In a pellet extruder, this body leads pellets from the hopper into the screw and joins the cooled throat to the gearbox. Heights are from the throat block's top, the rest from the screw's axis.
- Screw: 20 mm, upright, running through.
- Throat block below: 48 square, with a centring bore of 26, 2.2 deep. M4 threads 8 deep at ±5 fore and aft, ±19 across.
- Gearbox: its foot is 44 up, with M4 screws at ±13, ±13 that reach 8 mm down.
- Hopper: meets a face 24 in front. Its chute is 30 x 30, falls 20° towards the screw, and has its floor 7 up at that face. M4 screws 40 up, ±14 across.
- Back plate: 24 behind, M4 screws 17 up, ±14 across.
- Pellets up to 5 mm must not jam.
- A blocked nozzle pulls throat block and gearbox apart with 10 kN.
- Normally below 50 °C. 40 a year.

The 10 kN pull runs through this block, so it is milled in one piece from 6061-T6, 48 mm square and 44 high, and anodised. Aluminium also passes heat down to the cooled block.

The hopper's chute continues at 20° until it breaks into the 20.5 mm bore, so pellets meet no step where the two pieces join. Its floor corners are rounded to 6 mm. Its roof corners have 14 mm, which leaves metal for the threads of hopper and gearbox; with square corners the chute would cut into both.

Beside the chute stand two walls 9 mm thick, and the four M4 screws to the throat block pass through them. Their heads are sunk 11 mm, so a 40 mm screw engages 7 mm below. The pull passes from the gearbox's four threads to these heads within the top 11 mm of the block, 2.5 kN a screw. A 26 mm spigot, 2 mm long, centres the housing on the throat block.

The part in OpenSCAD (millimetres):

```openscad
// Feed housing. z counts from the nozzle's tip, so the throat block's top is at FEED_Z; x points forward, to the hopper.

$fn = 96;

CLEAR_M4 = 4.5;
SLIP = 0.02;
BOTH = [-1, 1];
CORNERS = [for (sx = BOTH, sy = BOTH) [sx, sy]];
eps = 0.01;

BODY = 48;  // the cooling block and the feed housing are square
COOLER_Z = 279;
FEED_Z = 308;
CASE_Z = 352;
SCREW_D = 20;
THROAT_D = SCREW_D + 0.5;
// from the hopper's knee down to the screw
CHUTE = 30;
CHUTE_SLOPE = 20;
CHUTE_DEEP = 26;
CHUTE_ROUNDS = [6, 14];  // floor, roof
// centres the feed housing on the cooling block
FEED_PILOT = 26;
FEED_PILOT_LONG = 2;
FEED_SCREWS = [for (c = CORNERS) [5 * c[0], 19 * c[1]]];
FEED_SINK = [7.5, 11];  // diameter, depth
SPINE_HOLES = [[-14, 325], [14, 325]];  // y, z
CASE_HOLES = [for (c = CORNERS) c * 26 / 2];
HOPPER_KNEE = [32, 318];  // x, z of the point where the chute's floor begins, 8 mm inside the hopper
HOPPER_HOLES = [[-14, 348], [14, 348]];  // y, z

half = BODY / 2;

// Cylinders from z0 to z1.
module rounds(d, z0, z1, points = [[0, 0]]) {
    for (p = points)
        translate([p[0], p[1], z0])
            cylinder(d = d, h = z1 - z0);
}

// Turns x, y, z into y, z, x.
module on_yz() {
    rotate([90, 0, 90]) children();
}

module body() {
    translate([0, 0, FEED_Z])
        linear_extrude(CASE_Z - FEED_Z)
            offset(r = 2) offset(delta = -2)
                square(BODY, center = true);
}

module chute_outline() {
    floor_r = CHUTE_ROUNDS[0];
    roof_r = CHUTE_ROUNDS[1];
    hull()
        for (side = BOTH) {
            translate([side * (CHUTE / 2 - floor_r), floor_r]) circle(floor_r);
            translate([side * (CHUTE / 2 - roof_r), CHUTE - roof_r]) circle(roof_r);
        }
}

// Through the hopper's knee, along the slope.
module chute() {
    translate([HOPPER_KNEE[0], 0, HOPPER_KNEE[1]])
        rotate([0, -CHUTE_SLOPE, 0])
            on_yz()
                linear_extrude(2 * CHUTE_DEEP, center = true)
                    chute_outline();
}

difference() {
    union() {
        body();
        rounds(FEED_PILOT - SLIP, FEED_Z - FEED_PILOT_LONG, FEED_Z + eps);
    }
    rounds(THROAT_D, COOLER_Z, CASE_Z + eps);

    rounds(CLEAR_M4, FEED_Z - eps, CASE_Z + eps, FEED_SCREWS);
    rounds(FEED_SINK[0], CASE_Z - FEED_SINK[1], CASE_Z + eps, FEED_SCREWS);

    chute();
    on_yz() rounds(4, -half - eps, 9 - half, SPINE_HOLES);
    on_yz() rounds(4, half - 6, half + eps, HOPPER_HOLES);
    rounds(4, CASE_Z - 9.5, CASE_Z + eps, CASE_HOLES);
}
```
